- Holds a mower's blade motor, shaft down, and screws up and down to set the cutting height: 45 mm in one turn.
- Datum: the motor's seating face, z up.
- Motor: 52 mm across, 50 mm long; pilot 22 × 2 mm; four M4 threads on a 40 mm circle; 10 mm shaft with a lip seal 10 × 18 × 4 below.
- Blade hub: a turning skirt 25 mm inside, its top at z −6.2.
- Tub: a wiper for a 60 mm barrel, at z 45.6 to 50.6 with the cup lowest; above it a guide of 60.3 mm up to z 53.6.
- Fixed thread above the guide: six starts, lead 45 mm, ridges in to radius 31.5, roots at 35, room 56.4 mm high.
- Three spring noses at radius 31 to 32 must drop in every 60°.
- Loads: 0.43 N·m about the axis, 10 N of weight.
- Wet grass below, dry above. 15,000 a year.

The barrel must stay round and true to size in wet grass, so I choose glass-filled PBT, which takes up far less water than nylon. Four mould jaws form the outside, and their parting lines would leak under the wiper, so the barrel is turned to 60 mm afterwards. It is 55 mm long, enough to stay in the wiper through the whole 45 mm.

Above it a head 11.4 mm high carries six short thread lugs, which stand out to radius 34.5. In the room above the guide, 56.4 − 11.4 leaves exactly the 45 mm of travel. The gaps between their ends take the spring noses.

The motor stands on a 3 mm floor, centred by its pilot. Each of the four screw holes has a recess for an O-ring. Below the floor a neck of 23.5 mm holds the shaft seal and reaches 1.3 mm into the hub's skirt, which keeps clippings off the seal's lip.

The model, in build123d:

```python
"""Motor cup, drawn at its lowest place in the mower: z runs up from the lawn, and the motor's seating face lies at z 49."""

from functools import cache
from math import copysign, cos, radians, tan
from build123d import *

WALL = 3
DRAFT = tan(radians(0.7))
LAND = 2.8  # a press seat is straight for the length of its land
RING_SEAT, RING_DEPTH = 6.6, 0.75  # for the O-ring 4 x 1 round each screw that passes a sealed wall
CUP_R, BARREL_R, CUP_Z0, CUP_Z1, NECK_D, NECK_Z = 31, 30, 46, 114, 23.5, 41.5
CUTTER_PILOT = 22
CUTTER_SCREW_R = 20
LEAD, STARTS, THREAD_Z, CREST_R = 45, 6, 107.3, 34.5
DRUM_Z0 = 102.6


def bent(points, radii, closed=False):
    """Lines through the points, with an arc at each corner."""
    edges, last, first, n = [], None, None, len(points)
    for k, (point, radius) in enumerate(zip(points, radii)):
        start = end = point
        if radius and (closed or 0 < k < n - 1):
            a, b = (point - points[k - 1]).normalized(), (points[(k + 1) % n] - point).normalized()
            half = radians(a.get_angle(b)) / 2
            start, end = point - a * radius * tan(half), point + b * radius * tan(half)
            arc = Edge.make_three_point_arc(start, point + (b - a).normalized() * radius * (1 / cos(half) - 1), end)
        if last is None:
            first = start
        else:
            edges.append(Edge.make_line(last, start))
        if start is not end:
            edges.append(arc)
        last = end
    return Wire(edges + [Edge.make_line(last, first)] * closed)


def contour(corners, inset=0.0, z=0.0, plane=Plane.XY):
    """A face through corners (u, v[, radius]) at height z on the plane, its edges moved in by inset."""
    flat = [Vector(c[0], c[1], z) for c in corners]
    sense = copysign(1, sum(a.cross(b).Z for a, b in zip(flat, flat[1:] + flat[:1])))
    points, radii = [], []
    for k, corner in enumerate(corners):
        a, b = (flat[k] - flat[k - 1]).normalized(), (flat[(k + 1) % len(flat)] - flat[k]).normalized()
        points.append(plane.from_local_coords(flat[k] + Vector(-a.Y - b.Y, a.X + b.X) * (sense * inset / (1 + a.dot(b)))))
        radii.append(max(corner[2] - inset * copysign(1, sense * a.cross(b).Z), 0.5) if corner[2:] and corner[2] else 0)
    return Face(bent(points, radii, closed=True))


def tiers(corners, *levels, plane=Plane.XY):
    """Sections of one outline at levels (z, inset), for a ruled loft."""
    return [contour(corners, inset, z, plane) for z, inset in levels]


def stack(corners, *levels, plane=Plane.XY):
    return Solid.make_loft([face.outer_wire() for face in tiers(corners, *levels, plane=plane)], ruled=True)


def profile(*corners):
    """A half section (r, z[, radius]), to be revolved about z."""
    return contour(corners, plane=Plane.XZ)


def seat(d, z0, z1, way=-1):
    """Corners of a round seat that is d across at z0 and for its land, and then narrows (way -1) or widens (1) toward z1."""
    return [(d / 2, z0), (d / 2, z0 + copysign(LAND, z1 - z0)), (d / 2 + way * DRAFT * (abs(z1 - z0) - LAND), z1)]


def pin(d, z0, z1):
    return Solid.make_cylinder(d / 2, abs(z1 - z0), Plane.XY.offset(min(z0, z1)))


def ring_seat(z, way):
    """The recess for a screw's O-ring, sunk up (1) or down (-1) from the face at z."""
    return pin(RING_SEAT, z - way, z + way * RING_DEPTH)


def turns(count, start=0.0):
    return [Rot(0, 0, start + k * 360 / count) for k in range(count)]


def thread(r0, w0, r1, w1, z, span):
    """One start of the height thread, w0 wide at r0 and w1 at r1, passing +x at z."""
    rise = LEAD * span / 360
    section = profile((r0, z - rise - w0 / 2), (r1, z - rise - w1 / 2), (r1, z - rise + w1 / 2), (r0, z - rise + w0 / 2))
    helix = Edge.make_helix(LEAD, 2 * rise, r0, (0, 0, z - rise))
    return Solid.sweep(section, helix, is_frenet=True).rotate(Axis.Z, -span)


@cache
def make_motor_cup():
    lug = thread(CUP_R - 1, 5.17, CREST_R, 2.6, THREAD_Z, 30) & stack([(20, -14.3), (40, -13.3), (40, 13.3), (20, 14.3)], (DRUM_Z0, 0), (CUP_Z1, 0))
    floor = CUP_Z0 + WALL
    with BuildPart() as cup:
        revolve(profile((9.3, NECK_Z), (NECK_D / 2 - 0.1, NECK_Z), (NECK_D / 2, CUP_Z0), (BARREL_R - 0.6, CUP_Z0), (BARREL_R, CUP_Z0 + 1.6), (BARREL_R, DRUM_Z0), (CUP_R, DRUM_Z0), (CUP_R, CUP_Z1),
                        (BARREL_R - 2.5, CUP_Z1), (BARREL_R - 3.3, floor, 1), (CUTTER_PILOT / 2 + 0.05, floor), (CUTTER_PILOT / 2 + 0.05, floor - 2), (6, floor - 2), (6, NECK_Z + 4), *seat(18, NECK_Z + 4, NECK_Z + 0.3, 1)), Axis.Z)
        with Locations(*turns(STARTS, 30)):
            add(lug)
        with Locations(Pos(0, 0, CUP_Z0)), PolarLocations(CUTTER_SCREW_R, 4):
            Cylinder(2.2, 10, mode=Mode.SUBTRACT)
            add(ring_seat(WALL, -1), mode=Mode.SUBTRACT)
    return cup.part


result = make_motor_cup()
```
